The dust bin of a robot vacuum is lowered onto a shelf, where dirty air enters it from below. Design the seal between the two.

- The shelf has an opening of 42.8 x 14.8 mm, and the bin's floor above it one of 40 x 12 mm, on the same centre.
- With the bin in place, shelf and bin floor are 2 mm apart. Both are flat for at least 14 mm from the centre toward the rear, where the shelf ends 15 mm from the centre, and for 30 mm to either side.
- The robot's lid closes over the bin and is held by a catch. It then lets the bin rise by no more than 0.2 mm.
- The suction is 2.7 kPa.
- The bin is lifted straight out and put back by hand several times a week. The seal stays behind and must not drag or curl.
- Dust and some damp are normal. 100,000 a year.

Only 2 mm of height is available, and the bin presses straight down with little more than its own weight until the lid is closed. That calls for something soft: closed-cell foam, 3 mm thick, squeezed by a third. It takes up unevenness in both mouldings. How soft the grade must be for a light, empty bin to settle fully is to be tested. An ordinary soft grade will not let it: such foam takes 15 to 35 kPa for a squeeze of a quarter, which on the ring's 460 mm² is 7 to 16 N, and an empty bin of some 0.2 kg gives 2 N. The closed lid then has to hold the bin down. With its 0.2 mm of play the foam is still squeezed from 3 to 2.2 mm, by 27%. That the lid's catch bears this push is to be tested too.

The seal is a flat ring, so it is cut from sheet on a steel-rule die. Outside it is 56 x 28 mm, which leaves 1 mm to the shelf's rear edge. Inside it is 49.4 x 21.4 mm, 3.3 mm clear of the shelf's opening on every side, so the foam stays out of the stream of grit.

The ring is 3.3 mm wide all round, with rounded corners of 11 mm outside and 7.7 mm inside, so that it has no weak corners. It is glued to the shelf. The bin moves square to it and does not rub.

The model, in CadQuery:

```python
"""Inlet seal. The openings' centre is at x = 0, y = 49; +y is toward the rear, and z = 0 is the shelf's top."""

import cadquery as cq

SPOUT = (-20, 20, 43, 55)
SHELF_SEAL = 2


def rect(u0, u1, v0, v1, r=0, grow=0):
    sketch = cq.Sketch().push([((u0 + u1) / 2, (v0 + v1) / 2)]).rect(u1 - u0 + 2 * grow, v1 - v0 + 2 * grow)
    return sketch.reset().vertices().fillet(r + grow).reset() if r else sketch.reset()


seal = (
    cq.Workplane("XY")
    .placeSketch(rect(*SPOUT, r=3, grow=8))
    .extrude(SHELF_SEAL + 1)
    .cut(cq.Workplane("XY").placeSketch(rect(*SPOUT, r=3, grow=4.7)).extrude(SHELF_SEAL + 1))
)

result = seal
```
